Two small motors lift two nozzles of a placement head, each by a pinion on a rack. This part hangs the pair under the head's carriage. Datum: the carriage's underside, at the middle of its 43.4 mm width.

- Motors: 20 mm square, 15 mm pilot, M2 threads on a 16 mm square. Shafts 22 mm apart, 16 mm below the carriage.
- The racks stand upright beside the pinions, so sideways position sets the mesh; backlash is 0.06 mm.
- The carriage offers two 3 mm dowels, standing out 3 mm, 11.5 mm either side of the middle, and M3 screws from above, 5.5 mm either side.
- It goes on horizontally, along the motor shafts, because the pinions enter the racks at the same time.
- A sensor 4 mm high, held by one M2 screw, hangs centrally beneath. Moving caps rise to 36 mm below the carriage.
- Rack force: 8 N each. 800 a year.

The way it goes on decides the top edge. Round dowel holes would need the plate to rise from below, but it has to move along the motor shafts. So each dowel gets a slot, 3.02 mm wide and open on the face that leads. The plate slides on horizontally, and the slots still fix it sideways, which is the direction that sets the mesh. The carriage's underside sets its height, and two M3 threads in the top edge pull it tight.

It is 28 mm high. With the sensor and its screw head that makes about 34 mm, clear of the rising caps. Two 15 mm seats locate the motors, with 7 mm of metal between them, and eight 2.4 mm holes take their screws.

Six millimetres of 6061 is thick enough for the M3 threads in its edge. The teeth push sideways with 8 × tan 20° = 2.9 N, which hardly loads it. It is milled from plate, so that seats and slots share one datum.

CAD program (FreeCAD, mm):

```python
"""Z motor plate. The origin is 14 above the carriage's underside, at the middle of the plate's width and thickness; z points up, and the +y face leads as it slides on."""

import FreeCAD as App
import Part
from FreeCAD import Vector

FRONT = Vector(0, -1, 0)
UP = Vector(0, 0, 1)
DOWN = Vector(0, 0, -1)
SIDES = (-1, 1)
CLEAR = {2: 2.4, 3: 3.4, 4: 4.5, 5: 5.5, 6: 6.6}  # clearance holes
LEAD_IN = 0.4
TIGHT = 0.02
X_BUSH_SPAN = 43.4
HEAD_W = X_BUSH_SPAN
CARRIAGE_LOW = -14
HANG_X = 5.5
HANG_DOWEL_X = 11.5
HANG_DOWEL_D = 3
HANG_DOWEL_OUT = 3
NOZZLE_X = 11
PINION_Z = -30
SMALL_HOLES = 16
SMALL_PILOT = 15
Z_PLATE_T = 6
Z_PLATE_LOW = -42


def corners(size, centre=(0, 0)):
    return [(centre[0] + a * size[0] / 2, centre[1] + b * size[1] / 2) for a in SIDES for b in SIDES]


def holes(part, face, points, d, depth, sink=0):
    """Holes into the face that looks along face; sink is the diameter of a 90 degree countersink or lead-in."""
    for p in points:
        part = part.cut(Part.makeCylinder(d / 2, depth, Vector(*p), -face))
        if sink:
            part = part.cut(Part.makeCone(sink / 2, d / 2, (sink - d) / 2, Vector(*p), -face))
    return part


def seat(part, face, points, d, depth):
    """A fitted bore with its lead-in."""
    return holes(part, face, points, d, depth, d + 2 * LEAD_IN)


def upright_slot(x, y, z, between, d):
    """A slot face square to y, with its arc centres one above the other."""
    r = d / 2
    low, high = z - between / 2, z + between / 2
    return Part.Face(Part.Wire([
        Part.LineSegment(Vector(x + r, y, low), Vector(x + r, y, high)).toShape(),
        Part.Arc(Vector(x + r, y, high), Vector(x, y, high + r), Vector(x - r, y, high)).toShape(),
        Part.LineSegment(Vector(x - r, y, high), Vector(x - r, y, low)).toShape(),
        Part.Arc(Vector(x - r, y, low), Vector(x, y, low - r), Vector(x + r, y, low)).toShape(),
    ]))


plate = Part.makeBox(HEAD_W, Z_PLATE_T, CARRIAGE_LOW - Z_PLATE_LOW, Vector(-HEAD_W / 2, -Z_PLATE_T / 2, Z_PLATE_LOW))
for s in SIDES:
    plate = seat(plate, FRONT, [(s * NOZZLE_X, -Z_PLATE_T / 2, PINION_Z)], SMALL_PILOT, Z_PLATE_T)
    plate = holes(plate, FRONT, [(x, -Z_PLATE_T / 2, z) for x, z in corners((SMALL_HOLES, SMALL_HOLES), (s * NOZZLE_X, PINION_Z))], CLEAR[2], Z_PLATE_T)
plate = holes(plate, UP, [(s * HANG_X, 0, CARRIAGE_LOW) for s in SIDES], 3, 6)
plate = holes(plate, DOWN, [(0, 0, Z_PLATE_LOW)], 2, 5)
for s in SIDES:  # it slides onto two dowels as the pinions go into mesh
    slot = upright_slot(s * HANG_DOWEL_X, -(HANG_DOWEL_D / 2 + 0.5), CARRIAGE_LOW, 2 * HANG_DOWEL_OUT, HANG_DOWEL_D + TIGHT)
    plate = plate.cut(slot.extrude(Vector(0, Z_PLATE_T, 0)))

result = plate
Part.show(result)
```
